Background: the wrist of a robot arm has a service opening behind its last motor, closed by a small plastic cap. The joint between cap and aluminium housing needs a seal. Datum: the cap's centre.

- Rebate in the cap: 103.6 × 82.6 mm, corners R32.8, 1.4 mm deep.
- Four steel sleeves of 6 mm diameter cross the joint at ±40 and ±26 mm.
- The cap presses over a wide area round each sleeve, but between them only with 1.8 mm of wall along the rebate's edge.
- Housing opening: 62 × 53 mm, its middle 3.5 mm off centre across the short side.
- Jets and brief immersion, IP67; some grease.
- The wrist turns fast, so nothing may creep out or come loose.
- 500 a year, and spares.

With the rebate at 1.4 mm, a 2 mm sheet of closed-cell nitrile foam is squeezed by 30%. It is cut on a steel-rule die, which is cheap enough for this number and for spares.

The outer edge is 103.2 × 82.2 mm, 0.2 mm inside the rebate all round. The inner edge runs parallel to it and leaves an even band, 11.6 mm wide. A narrower band would seal along the wall just as well, but the sleeves stand inside that line: this width keeps over 2 mm of foam outside each hole and over 3 mm inside.

The resulting opening is 80 × 59 mm. On one long side the foam overlaps the housing's offset mouth by 0.5 mm, which does no harm, as the pressed strip lies much further out.

Holes of 6.1 mm fit closely on the sleeves, so the four sleeves also keep the gasket from shifting.

CAD program (build123d, mm):

```python
"""Cap gasket."""

import math
from collections import namedtuple
from build123d import *

X, Y, Z = Vector(1, 0, 0), Vector(0, 1, 0), Vector(0, 0, 1)
FOREARM_REACH = 680
NOSE_X = 210  # J3 to the seam between elbow housing and forearm
FORK_X = FOREARM_REACH - NOSE_X
LEAD = 0.8  # lead-in of bores and spigots
EDGE = 0.4  # chamfer on the cut edges that a hand meets
GASKET_T = 2
GASKET_PLAY = 0.2
LAND = 1.2
LIMITER = {4: (4.3, 6), 5: (5.3, 7)}  # steel sleeves that take the screws' preload in the plastic covers and set the gaskets' squeeze
PANEL_W = 156
PANEL_H = 190
PANEL_RIM = 15
HATCH_L = 222
HATCH_W = 136
GASKET_BAND = 4.5  # of the flat covers, between opening and screws
LID_HOLE = (148, 120, 20)
BARREL_R = 92
OVAL = (140, 66)
OVAL_RIM = 14
YOKE_R = 80
YOKE_END_R = 37
YOKE_L = 168
DRUM_R = 82
BACK = (150, 104, 30)
BACK_RIM = 12
Dome = namedtuple("Dome", "r barrel egg height circle angles groove seat")
J2_DOME = Dome(BARREL_R, 96, ((3, 71), (-61, 40)), 176, 164, range(0, 360, 60), 13, 18)
J3_DOME = Dome(DRUM_R - 1, 54, ((4, 58), (-17, 58)), 100, 144, (15, 72, 108, 165, 213, 270, 327), 11, 14)
DOME_BLEND = 16
FOREARM_HALF = 55
COLLAR_L = 10
SIDE_RIM = 13
SIDE_LAND = 2
SIDE_SCREW_X = (46, 149, 251, 353, 431)
SIDE_SCREW_Z = 47.5
WRIST_HALF_X = 54
WRIST_SIDE = 44
WRIST_SCREWS, CAP_R = (40, 26), 34
FORK = Vector(FORK_X, 0, 0)
Seat = namedtuple("Seat", "at way d height inner lead back", defaults=(0, 0, False))
Pocket = namedtuple("Pocket", "plane length width r height")
Rim = namedtuple("Rim", "plane outline inside", defaults=(False,))


def facing(at, way):
    """The plane at a point that looks along way."""
    way = Vector(way).normalized()
    across = Y if abs(way.X) > 0.5 else X
    return Plane(at, x_dir=across - way * across.dot(way), z_dir=way)


def polar(r, angle, axis=Z):
    """A point at radius r about an axis; the angle counts from x (from y, about x) and rises toward z (toward y, about z)."""
    u, v = (X, Y) if abs(axis.Z) else (X, Z) if abs(axis.Y) else (Y, Z)
    return u * (r * math.cos(math.radians(angle))) + v * (r * math.sin(math.radians(angle)))


def circle(at, axis, d, angles):
    """Points on a bolt circle: at the given angles, or a count of them half a step off the axes."""
    angles = [(k + 0.5) * 360 / angles for k in range(angles)] if isinstance(angles, int) else angles
    return [Vector(at) + polar(d / 2, a, axis) for a in angles]


def corners(a, b, at=(0, 0)):
    return [(at[0] + i * a, at[1] + j * b) for i, j in ((1, 1), (-1, 1), (-1, -1), (1, -1))]


def beside_rim(rim, off, z=0):
    """A line that keeps "off" from a rim, on the side away from the metal, at height z over its face."""
    return rim.plane * rim.outline.outer_wire().offset_2d(-off if rim.inside else off, Kind.INTERSECTION).moved(Pos(0, 0, z))


def turned(profile, at=(0, 0, 0), way=Z):
    """A solid of revolution from a closed profile of (diameter, height)."""
    plane = facing(at, way)
    outline = Wire.make_polygon([plane.from_local_coords((d / 2, 0, z)) for d, z in profile])
    return Solid.revolve(Face(outline), 360, Axis(plane.origin, plane.z_dir))


def slab(plane, length, width, r, height, taper=0):
    """A rounded rectangle, raised from a plane."""
    with BuildPart() as part:
        with BuildSketch(plane):
            SlotOverall(length, width) if 2 * r >= width else RectangleRounded(length, width, r)
        extrude(amount=height, taper=taper)
    return part.part


def core_d(holes):
    """The drill that goes before a tap or reamer."""
    return round(holes.d - (holes.pitch - 0.001 if holes.kind == "tap" else 0.2), 1)


def cutters(feature):
    """The solids that one feature takes away."""
    if isinstance(feature, Pocket):
        return [slab(*feature)]
    if isinstance(feature, Rim):
        cone = Solid.make_loft([beside_rim(feature, EDGE, -2 * EDGE), beside_rim(feature, -2 * EDGE, EDGE)], ruled=True)
        return [cone if feature.inside else Solid.extrude(Face(beside_rim(feature, 2 * EDGE, -2 * EDGE)), feature.plane.z_dir * 3 * EDGE) - cone]
    if isinstance(feature, Seat):
        d, h, lead = feature.d, feature.height, feature.lead
        mouth = [(d, lead - LEAD), (d + 2 * LEAD, lead), (d + 2 * LEAD, h)] if lead else [(d, h)]
        return [turned([(feature.inner, 0), (d, 0), *dict.fromkeys(mouth), (feature.inner, h)], feature.at, feature.way)]
    d, depth = feature.d, feature.depth
    core = core_d(feature)
    foot = [(0, -feature.drilled), (core, -feature.drilled), (core, -depth)] if feature.drilled else [(0, -depth)]
    top = [(d, 0), (feature.sink[0], 0), feature.sink, (0, feature.sink[1])] if feature.sink else [(d, 1), (0, 1)]
    return [turned([*foot, (d, -depth), *top], spot, feature.way) for spot in feature.spots]


def cut(*solids):
    add(list(solids), mode=Mode.SUBTRACT)


def machine(features):
    """Cuts seats, pockets, rims and holes into the part that is being built."""
    for feature in features:
        cut(*cutters(feature))


def egg(one, two):
    """The outline round two circles, each (x, radius)."""
    (x1, r1), (x2, r2) = sorted((one, two))
    turn = math.degrees(math.acos((r1 - r2) / (x2 - x1)))
    a, b, c, d = X * x1 + polar(r1, turn), X * x1 + polar(r1, -turn), X * x2 + polar(r2, -turn), X * x2 + polar(r2, turn)
    return Face(Wire([Edge.make_three_point_arc(a, X * (x1 - r1), b), Edge.make_line(b, c), Edge.make_three_point_arc(c, X * (x2 + r2), d), Edge.make_line(d, a)]))


def rounded(length, width, r):
    with BuildSketch() as outline:
        RectangleRounded(length, width, r)
    return outline.sketch.face()


PANEL_HOLE = (PANEL_W - 2 * PANEL_RIM, PANEL_H - 2 * PANEL_RIM, 8)
HATCH_HOLE = (HATCH_L, HATCH_W, 12)
OVAL_HOLE = (OVAL[0] - 2 * OVAL_RIM, OVAL[1] - 2 * OVAL_RIM, OVAL[1] / 2 - OVAL_RIM)
BACK_SCREWS = corners(36, BACK[1] / 2 - 6.5) + [(side * (BACK[0] / 2 - 6.5), 0) for side in (1, -1)]


def side_outline(inset=0):
    """The outline of the forearm's side: square at the collar, round about J5."""
    half, start = FOREARM_HALF - inset, COLLAR_L + 1 + inset
    with BuildSketch() as outline:
        with BuildLine():
            Polyline((FORK_X, half), (start, half), (start, -half), (FORK_X, -half))
            ThreePointArc((FORK_X, -half), (FORK_X + half, 0), (FORK_X, half))
        make_face()
        fillet(outline.vertices().group_by(Axis.X)[0], max(20 - inset, 6))
    return outline.sketch.face()


SIDE_SCREWS = [(x, side * SIDE_SCREW_Z) for x in SIDE_SCREW_X for side in (1, -1)] + [tuple(FORK + polar(SIDE_SCREW_Z, a))[:2] for a in (75, 0, -75)] + [(COLLAR_L + 8.5, 0)]


def dome_outline(dome, inset):
    """The barrel's circle, and the egg's small end where it stands out."""
    (lobe_x, lobe_r), r = dome.egg[1], dome.r - inset
    if lobe_r - lobe_x < dome.r:
        return Face(Wire.make_circle(r))
    a, b, lobe = dome.r + DOME_BLEND, lobe_r + DOME_BLEND, X * lobe_x
    turn = math.degrees(math.acos((a * a - b * b + lobe_x ** 2) / (2 * a * lobe_x)))
    starts, ends = [polar(r, side * turn) for side in (1, -1)], [lobe + (polar(a, side * turn) - lobe) * ((lobe_r - inset) / b) for side in (1, -1)]
    with BuildSketch() as outline:
        with BuildLine():
            ThreePointArc(starts[1], (r, 0), starts[0])
            ThreePointArc(ends[0], lobe - X * (lobe_r - inset), ends[1])
            for start, end, side in zip(starts, ends, (1, -1)):
                RadiusArc(start, end, side * (DOME_BLEND + inset))
        make_face()
    return outline.sketch.face()


def dome_screws(dome):
    return [(p.Z, p.X) for p in circle((0, 0, 0), Y, dome.circle, dome.angles)]


def yoke_outline(inset=0):
    return egg((0, YOKE_R - inset), (YOKE_L, YOKE_END_R - inset))


YOKE_SCREWS = [(-YOKE_R + 6.5, 0), *((x, side * y) for x, y in ((-19, 71), (62, 59.5), (132, 41)) for side in (1, -1))]


def back_outline(inset):
    return rounded(BACK[0] - 2 * inset, BACK[1] - 2 * inset, BACK[2] - inset)


def cap_outline(inset):
    return rounded(2 * (WRIST_HALF_X - 1 - inset), 2 * (WRIST_SIDE - 1.5 - inset), CAP_R - inset)


Plate = namedtuple("Plate", "outline t openings holes rims", defaults=((), (), ()))


def rounds(spots, d):
    return [Face(Wire.make_circle(d / 2, Plane((*spot, 0)))) for spot in spots]


def windows(spots, length, width, r, angle=0):
    with BuildSketch() as shape:
        SlotOverall(length, width) if 2 * r >= width else RectangleRounded(length, width, r)
    return [shape.sketch.face().moved(Pos(*spot) * Rot(0, 0, angle)) for spot in spots]


def band_gasket(length, width, r):
    """It lies round an opening, inside the screws."""
    band = GASKET_BAND - GASKET_PLAY
    return Plate(windows([(0, 0)], length + 2 * band, width + 2 * band, r + band)[0], GASKET_T, windows([(0, 0)], length, width, r))


def cover_gasket(outline, opening, screws, d):
    """It lies under a cover's wall, and seals round each screw or limiter of diameter d."""
    return Plate(outline, GASKET_T, [opening, *rounds(screws, d + 0.1)])


def dome_gasket(dome, m):
    return cover_gasket(dome_outline(dome, LAND + GASKET_PLAY), *rounds([(0, 0)], dome.circle - m - 7), dome_screws(dome), LIMITER[m][1])


def yoke_gasket():
    with BuildSketch() as opening:
        add(egg((0, YOKE_R - 12), (120, YOKE_END_R)))
        with Locations((YOKE_L, 0)):
            Circle(YOKE_END_R - 7.5)
        fillet([v for v in opening.vertices() if v.X > 142 and abs(v.Y) > 1], 4)
    return cover_gasket(yoke_outline(LAND + GASKET_PLAY), opening.sketch.face(), YOKE_SCREWS, LIMITER[4][1])


GASKETS = {
    "Hatch": lambda: band_gasket(*HATCH_HOLE), "Panel": lambda: band_gasket(*PANEL_HOLE), "Lid": lambda: band_gasket(*LID_HOLE), "Oval": lambda: band_gasket(*OVAL_HOLE),
    "Shoulder": lambda: dome_gasket(J2_DOME, 5), "Elbow": lambda: dome_gasket(J3_DOME, 4), "Yoke": yoke_gasket,
    "Back": lambda: cover_gasket(back_outline(LAND + GASKET_PLAY), back_outline(BACK_RIM), BACK_SCREWS, LIMITER[4][1]),
    "Side": lambda: cover_gasket(side_outline(SIDE_LAND + GASKET_PLAY), side_outline(SIDE_RIM), SIDE_SCREWS, 4),
    "Cap": lambda: cover_gasket(cap_outline(LAND + GASKET_PLAY), cap_outline(13), corners(*WRIST_SCREWS), LIMITER[4][1]),
}
plate = GASKETS["Cap"]()

with BuildPart() as part:
    with BuildSketch():
        add(plate.outline)
        if plate.openings:
            add(plate.openings, mode=Mode.SUBTRACT)
    extrude(amount=plate.t)
    machine([*plate.holes, *plate.rims])

result = part.part
```
